We need the driven pulley for a belt drive between a diesel engine and a gear case. The engine's pulley has a datum diameter of 99 mm and turns at 2,600 rpm; the driven shaft should turn at about 1,580 rpm.

Take the outer face of the shaft's flange as datum. The flange is Ø100 with a ground rim, 10 mm thick, and has four M8 threads on an 80 mm circle. The shaft's end, with its castle nut and split pin, stands up to 9 mm out of that face, within Ø35. Behind the face, 46 mm are free before the bearing carrier begins.

Two section B belts, 17 × 11 mm, run in planes 9.5 mm to either side of the face. Together they pull 800 N sideways and bring 36 N m. The drive is open to meal dust, four hours a day. Plan for 1,000 a year.

The speed sets the size: 99 × 2,600/1,580 = 163 mm datum diameter, which makes Ø170 over the rim.

Grey iron, sand cast, gives the dished shape directly; grooves, recess and seat are then turned. At 1,580 rpm the pulley is balanced as well.

The two grooves are 34° wide and 14.5 mm deep. An 11 mm belt leaves 3.5 mm free below it, so it wedges on the flanks and never rides on the bottom. The rim is 44 mm wide and keeps 9 mm of iron under the grooves.

The 10 mm web lies on the flange's face, which is midway between the belts. Their pull therefore passes through the joint and does not tilt it. A recess 3 mm deep centres the pulley on the flange's rim, and four Ø9 holes take the bolts.

In the middle, a closed cap with a room of Ø36 × 12 covers the nut. It clears the shaft's end by 3 mm and keeps meal off the thread.

The model, in build123d:

```python
"""Mill pulley."""

from math import radians, tan
from build123d import *

EDGE_BREAK = 0.5
FLANGE_D = 100
PULLEY_PCD = 80
PULLEY_TURN = 24
PULLEY_D, PULLEY_W, PULLEY_WEB, PULLEY_RECESS = 170, 44, 10, 124
PULLEY_SEAT, NUT_ROOM_D, NUT_ROOM_H = 3, 36, 12
GROOVE_W, GROOVE_DATUM, GROOVE_DEPTH, GROOVE_PITCH, GROOVE_ANGLE = 14, 3.5, 14.5, 19, 34
CUT = Mode.SUBTRACT


def outline(*corners, on=Plane.XZ):
    """A closed sketch through corners (u, v) or (u, v, radius)."""
    points = [c[:2] for c in corners]
    area = sum(a[0] * b[1] - a[1] * b[0] for a, b in zip(points, points[1:] + points[:1]))
    with BuildSketch(on) as sketch:
        Polygon(*(points if area > 0 else points[::-1]), align=None)
        for u, v, *radius in corners:
            if radius:
                fillet(sketch.vertices().sort_by_distance((u, v, 0))[0], radius[0])
    return sketch.sketch


def circle_of(pcd, count, start=0):
    return [Rot(0, 0, start + 360 * k / count) * Pos(pcd / 2, 0) for k in range(count)]


def rims(part, radius):
    """The round edges of that radius."""
    return [edge for edge in part.edges().filter_by(GeomType.CIRCLE) if abs(edge.radius - radius) < 0.01]


def vee(depth):
    """Half the width of a belt groove, so far under the rim."""
    return GROOVE_W / 2 + (GROOVE_DATUM - depth) * tan(radians(GROOVE_ANGLE / 2))


def groove(d, z):
    """The section of a belt groove, with both its edges broken."""
    r = d / 2
    flank = [(r + 1, vee(EDGE_BREAK) + EDGE_BREAK + 1), (r - EDGE_BREAK, vee(EDGE_BREAK)), (r - GROOVE_DEPTH, vee(GROOVE_DEPTH))]
    return outline(*[(u, z + half) for u, half in flank], *[(u, z - half) for u, half in flank[::-1]])


r, half, recess = PULLEY_D / 2, PULLEY_W / 2, PULLEY_RECESS / 2
with BuildPart() as part:
    revolve(outline((0, NUT_ROOM_H), (NUT_ROOM_D / 2, NUT_ROOM_H), (NUT_ROOM_D / 2, 0), (FLANGE_D / 2, 0), (FLANGE_D / 2, -PULLEY_SEAT), (recess - 1, -PULLEY_SEAT, 3),
                    (recess, -half), (r, -half, 1), (r, half, 1), (recess, half), (recess - 4, PULLEY_WEB, 5), (22, PULLEY_WEB, 3), (20, 19, 3), (0, 19)), Axis.Z)
    chamfer(rims(part, recess), EDGE_BREAK)
    for z in (-GROOVE_PITCH / 2, GROOVE_PITCH / 2):
        revolve(groove(PULLEY_D, z), Axis.Z, mode=CUT)
    with Locations(*circle_of(PULLEY_PCD, 4, PULLEY_TURN)):
        Hole(9 / 2)

result = part.part
```
